- In a toggle clamp, this pin joins a link to the crank eye of the arm.
- The arm is 27 mm thick. A 10.2 mm slot in its middle leaves an eye of 8.4 mm on each side. The upper eye is bored 18 mm and the lower one 16 mm.
- The link, 10 mm thick, sits in the slot and turns on the pin in a hardened bush of 18 mm bore.
- Load along the link: 8.4 kN in every cycle, 40.6 kN at worst.
- The link rocks through about 50 degrees against the arm.
- The arm's outer faces run 0.1 mm from the body, so nothing may stand out of them.
- Fitting the pin must not mark its running face or close the slot on the link.
- 1,500 needed each year; greased for life.

A straight pin pressed through both eyes would drag its running face through a tight hole and could squeeze the slot shut. So the pin is stepped, and only its thin end is pressed.

The journal, 17.97 mm across and 18.4 mm long, slips through the upper eye and the bush. The end, 16.03 mm, is pressed into the 16 mm eye until the shoulder lands on the slot's lower face. The press therefore stops on the arm itself and leaves the link its side play. Both ends lie 0.2 mm below the arm's faces.

A relief 15.4 mm across lets the grinding wheel run out at the shoulder. It is also the weakest section: 20.3 kN / 186 mm² = 109 MPa in shear. The pin is turned from 100Cr6, through hardened for the rocking bush, and ground on both steps in one holding.

The part in CadQuery (millimetres):

```python
"""Link pin. From its shoulder: the journal slips through the arm's upper eye and the link's bush, and the end is pressed into the lower eye."""

import cadquery as cq

PRESS = 0.03
FIT = 0.03
BUSH_EDGE = 0.3
PIN_EDGE = 0.5
ARM_T = 27
LINK_T = 10
SIDE_PLAY = 0.1
LINK_PIN_D = 18
LINK_PIN_END_D, LINK_PIN_NECK, LINK_PIN_SUNK = 16, (15.4, 1.2), 0.2  # only this end is pressed in, up to its shoulder
ROLLER_Z = LINK_T / 2 + SIDE_PLAY

LINK_PIN_TOP, LINK_PIN_TIP = ARM_T / 2 + ROLLER_Z - LINK_PIN_SUNK, ROLLER_Z + LINK_PIN_SUNK - ARM_T / 2

r, end, (neck, neck_l) = (LINK_PIN_D - FIT) / 2, (LINK_PIN_END_D + PRESS) / 2, LINK_PIN_NECK
pin = (
    cq.Workplane("XZ")
    .polyline([
        (0, LINK_PIN_TOP),
        (r - PIN_EDGE, LINK_PIN_TOP),
        (r, LINK_PIN_TOP - PIN_EDGE),
        (r, BUSH_EDGE),
        (r - BUSH_EDGE, 0),
        (neck / 2, 0),
        (neck / 2, -neck_l),
        (end, -neck_l),
        (end, LINK_PIN_TIP + PIN_EDGE),
        (end - PIN_EDGE, LINK_PIN_TIP),
        (0, LINK_PIN_TIP),
    ])
    .close()
    .revolve(360, (0, 0, 0), (0, 1, 0))
)

result = pin
```
